A servo motor has twelve of these coils, four in series for each phase, in star. Together they must give 0.65 N m at about 3.1 A, and 2.5 N m at 12 A for short times. Gap flux density is 0.85 T, rotor radius 15 mm, iron length 30 mm, winding factor 0.866.

X runs outward from the motor's axis along the tooth, Z along the motor from the middle of the iron.
- Insulated tooth: 4.5 wide and 32 long, edges rounded 0.6; end cheeks leave x = 17.57 to 23.63.
- The next tooth stands at 30°. A winding needle 1.2 thick must still pass between finished coils.
- Circuit board: z = 18.8 to 19.8, with 0.8 mm holes at x = 17.85, y = 0 and about x = 17.8, y = -4.2, for soldering the ends.
- The coil is later cast in heat-conducting resin.
- 240,000 a year.

The torque constant sets the turns: 0.21 N m/A needs 152 in a phase, as 1.5 × √2 × 2 × 152 × 0.866 × 0.85 × 0.015 × 0.030 = 0.21. That is 38 a coil.

The needle winds 0.5 mm round copper wire, 0.55 over its enamel, straight onto the tooth. Eleven turns side by side take 6.05 mm, which just fits between the cheeks. Four layers hold the 38. The upper layers start further from the bore, the last by three turns, since the slot narrows there and the needle needs its lane.

The layers rise to z = 18.2, 0.6 below the board. Both ends stand up through its holes and end 0.6 above it.

A turn averages 79 mm, so a coil has 0.0175 × 38 × 0.079 / 0.196 = 0.27 ohm at 20 °C. With the winding at 120 °C that grows by 1.39 to 0.37 ohm, and the coil gives off 3.6 W at 3.1 A. At 16 A/mm² the wire depends on the resin to carry that heat away.

CAD program (build123d, mm):

```python
"""Stator coil. Wound about X; both ends rise through the connection board, near its inner edge."""

import functools
from build123d import *

SHEET = 0.5
SHEETS = 60
STACK = SHEET * SHEETS  # stator and rotor are stacked to this height within 0.25, a sheet more or less as the strip runs
TOOTH_W = 4
COAT = 0.2  # insulates the iron without a seam: through the slots, round their edges and over both end faces
SADDLE_H = 0.8
SADDLE_R = 0.6
SADDLE_PLAY = 0.05
CHEEK_H = 3.6
SADDLE_Y = TOOTH_W / 2 + COAT + SADDLE_PLAY
WIRE, WIRE_PITCH, COIL_X, LEAD_BEND, LEAD_JOG, LEAD_OUT = 0.5, 0.55, 17.85, 0.8, 1.7, 0.6  # round wire, and its size over the enamel
COIL_Y, COIL_R, COIL_RUN = SADDLE_Y - SADDLE_R, SADDLE_R + WIRE_PITCH / 2, STACK + 2 * (COAT + SADDLE_H - SADDLE_R)
TURNS, COLUMNS, LAYER_STARTS = 38, 11, (0, 1, 1, 3)  # in all; side by side; the first that each layer covers, which leaves the needle a lane of 1.5
RING_BOARD_T = 1
COIL_TIP = STACK / 2 + COAT + CHEEK_H + RING_BOARD_T + LEAD_OUT
COIL_END = (COIL_X + LAYER_STARTS[-1] * WIRE_PITCH - LEAD_JOG, -(COIL_Y + COIL_R + (len(LAYER_STARTS) - 1) * WIRE_PITCH))
DOWN = (Align.CENTER, Align.CENTER, Align.MAX)


def winding():
    """The coil corner by corner: (radius, step sideways, straight after it).
    Each layer steps to its next turn a corner earlier than the layer below, and its last corner, a wide one, climbs to the next layer."""
    corners = []  # (radius, step, how far the straights before and after it stand off its nominal centre)
    for layer, first in enumerate(LAYER_STARTS):
        off, step = COIL_R + layer * WIRE_PITCH, WIRE_PITCH if layer % 2 else -WIRE_PITCH
        corners += [(off, step if k % 4 == 3 else 0, off, off) for k in range(4 * (COLUMNS - first) - 2)]
        corners.append((off + 1.5 * WIRE_PITCH, 0, off, off + WIRE_PITCH))
    corners = corners[:4 * TURNS - 1]
    return [(radius, step, (2 * COIL_Y if k % 2 else COIL_RUN) + before - radius + after - next_radius)
            for k, ((radius, step, before, _), (next_radius, _, _, after)) in enumerate(zip(corners, [*corners[1:], (0, 0, 0, 0)]))]


@functools.cache
def wire_corner(radius, step):
    with BuildPart() as corner:
        with BuildSketch(Plane.YZ):
            Circle(WIRE / 2)
        if step:
            helix = Edge.make_helix(4 * WIRE_PITCH, WIRE_PITCH, radius, normal=(0, 0, step), lefthand=step < 0)
            sweep(path=Pos(0, radius) * Rot(0, 0, -90) * helix, is_frenet=True)
        else:
            revolve(axis=Axis((0, radius, 0), (0, 0, 1)), revolution_arc=90)
    return corner.part


def wire_end(plane, *points):
    """A length of wire through points of that plane, with round bends; it starts along Z."""
    with BuildPart() as end:
        with BuildLine(plane) as way:
            FilletPolyline(*points, radius=LEAD_BEND)
        with BuildSketch(Plane(plane.from_local_coords(points[0]))):
            Circle(WIRE / 2)
        sweep(path=way.line)
    return end.part


crown, (x, y), jog = COIL_RUN / 2 + COIL_R, COIL_END, (COIL_RUN + LEAD_JOG) / 2
place, lengths = Plane((COIL_X, COIL_Y, crown), (0, 1, 0), (-1, 0, 0)).location, []
for radius, step, run in winding():
    lengths.append(place * wire_corner(radius, step))
    place *= Pos(0, radius, step) * Rot(0, 0, 90) * Pos(run, -radius)
    lengths.append(place * Plane.YZ.location * Cylinder(WIRE / 2, run, align=DOWN))
start = wire_end(Plane.YZ.offset(COIL_X), (0, COIL_TIP), (0, crown), (COIL_Y, crown))
end = wire_end(Plane.XZ.offset(-y), (x + LEAD_JOG, COIL_RUN / 2), (x + LEAD_JOG, jog), (x, jog), (x, COIL_TIP))

result = start.fuse(*lengths, end, glue=True)
```
